Hung under a bottle's lid, this part stirs the drink when shaken with ice and carries a strainer; it is fitted and removed by a short twist. Heights count from its own upper face: the lid has a recess 45.8 mm across and three ledges of that bore with their tops at −2.5 mm, under a 48 mm track, with ways in 40° wide at 120° spacing and, 63° from the start of each, a notch about 3 mm wide and 0.45 mm deep. The strainer's rim, with 12 scallops and 41.5 mm over them, fills the space from −3 to +0.8 mm and snaps in with barbs at −3.2 mm; its bowl hangs to −13.6 mm. Everything below the lid must pass a neck bore of 46.6 mm. Drinks reach 80 °C; 200,000 a year.

PP suits food contact, hot drinks and snap fits, and two plain mould halves can form the part.

The ring is 45.2 mm across and 3 mm thick. Three dogs, 47.8 mm across and 36° long, go in through the ways and turn onto the ledges. Their flat undersides overlap by 1 mm, so a straight pull doesn't cam them off. A stop under each dog ends the turn. A nib under each dog is squeezed by 0.25 mm in the ledge's bore and springs into the notch.

The scalloped hole keys the strainer and leaves 0.3 mm round it, which lets the ring flex for the nibs. Six legs, 4 × 3 mm, reach in under the rim by 0.55 mm and form its seat.

The legs are 42.2 mm across, so they pass the neck with 2 mm a side. They lean inward by 1.5° to draw from the mould, and join in a six-sided end ring 45.5 mm down, which ties their tips together.

The part in CadQuery (millimetres):

```python
"""Cage."""

from math import cos, hypot, radians, sin, tan
import cadquery as cq

FLUTES, FLUTE_DEPTH = 12, 2.1
RING_R, RING_T = 22.6, 3
DOGS, DOG_ANGLE, DOG_ARC = 3, 35, 36  # the bayonet's dogs on the ring's edge
DOG_R, DOG_Z, DOG_TIP = 23.9, -2.3, 0.5  # their flat undersides lie on the lid's ledges
STOP_ARC, STOP_H = 6, 1.2  # a stop under each dog's tail ends the turn
NIB_R, NIB_ANGLE, NIB_D = 23.15, 29, 5  # a nib under its head clicks into a notch of the ledge
BOWL_RIM_R = 20.75
OPENING_R = BOWL_RIM_R + 0.3  # the ring is the nibs' spring, and flexes into this room round the strainer
LEGS, LEG_W, LEG_BULGE, LEG_R, LEG_LEAN, KNEE_R = 6, 4, (-1.5, 1.5), 19.6, 1.5, 3  # the inner bulge reaches in under the strainer's rim
KNEE_Z, END_Z, END_R, END_W, END_T = -41.5, -45.5, 12.8, 3.5, 3


def polar(radius, angle):
    return radius * cos(radians(angle)), radius * sin(radians(angle))


def fluted(radius, z):
    """The basket's scalloped outline at height z; radius is over the flutes."""
    size = radius / BOWL_RIM_R
    tips = [polar(radius + 0.75 * size, k * 360 / FLUTES) for k in range(FLUTES)]
    cusps = [polar(radius - (FLUTE_DEPTH + 0.1) * size, (k + 0.5) * 360 / FLUTES) for k in range(FLUTES)]
    star = cq.Wire.makePolygon([(x, y, z) for pair in zip(tips, cusps) for x, y in pair], close=True)
    star = star.fillet2D(3 * size, sorted(star.Vertices(), key=lambda v: hypot(v.X, v.Y))[FLUTES:])
    return star.fillet2D(1.4 * size, sorted(star.Vertices(), key=lambda v: hypot(v.X, v.Y))[:FLUTES])


def ring_opening():
    """The scalloped hole in the cage's ring, which keys the strainer."""
    return cq.Solid.makeLoft([fluted(OPENING_R, -RING_T), fluted(OPENING_R + 0.06, 0)])


def leg_line():
    """A leg's centre line, as radius and z: ring, knee, end ring."""
    return [(LEG_R, -RING_T), (LEG_R + (KNEE_Z + RING_T) * tan(radians(LEG_LEAN)), KNEE_Z), (END_R - END_W * 0.65, END_Z)]


cage = (
    cq.Workplane("XY", origin=(0, 0, -RING_T))
    .circle(RING_R)
    .extrude(RING_T)
    .edges("%CIRCLE")
    .fillet(1)
    .cut(ring_opening())
)

# Bayonet dogs, each with its stop and nib
root_r = RING_R - 0.8
dog = (
    cq.Workplane("XZ")
    .polyline([(root_r, DOG_Z), (DOG_R, DOG_Z), (DOG_R, DOG_Z + DOG_TIP), (root_r, -0.1)])
    .close()
    .revolve(DOG_ARC, (0, 0, 0), (0, 1, 0))
)
stop = (
    cq.Workplane("XZ")
    .moveTo(root_r, DOG_Z - STOP_H)
    .rect(DOG_R - root_r, STOP_H, centered=False)
    .revolve(STOP_ARC, (0, 0, 0), (0, 1, 0))
)
nib = (
    cq.Workplane("XY", origin=(0, 0, DOG_Z))
    .moveTo(*polar(NIB_R - NIB_D / 2, NIB_ANGLE))
    .circle(NIB_D / 2)
    .extrude(-STOP_H)
    .cut(cq.Workplane("XY", origin=(0, 0, DOG_Z)).circle(root_r).extrude(-STOP_H))
)
dog = dog.union(stop).union(nib)
for k in range(DOGS):
    cage = cage.union(dog.rotate((0, 0, 0), (0, 0, 1), DOG_ANGLE + k * 360 / DOGS))

# Legs of lens section; their tops are the strainer's seat.
line = cq.Wire.makePolygon([(r, 0, z) for r, z in leg_line()]).fillet(KNEE_R)
leg = (
    cq.Workplane("XY", origin=(0, 0, -RING_T))
    .moveTo(LEG_R, -LEG_W / 2)
    .threePointArc((LEG_R + LEG_BULGE[1], 0), (LEG_R, LEG_W / 2))
    .threePointArc((LEG_R + LEG_BULGE[0], 0), (LEG_R, -LEG_W / 2))
    .close()
    .sweep(line, transition="transformed")
)
for k in range(LEGS):
    cage = cage.union(leg.rotate((0, 0, 0), (0, 0, 1), 180 / FLUTES + k * 360 / LEGS))

# Six-sided end ring
end = (
    cq.Workplane("XY", origin=(0, 0, END_Z - END_T / 2))
    .polygon(LEGS, 2 * END_R)
    .polygon(LEGS, 2 * (END_R - END_W / cos(radians(180 / LEGS))))
    .extrude(END_T)
    .edges("|Z")
    .fillet(2)
    .edges("<Z or >Z")
    .fillet(1)
    .rotate((0, 0, 0), (0, 0, 1), 180 / FLUTES)
)

result = cage.union(end)
```
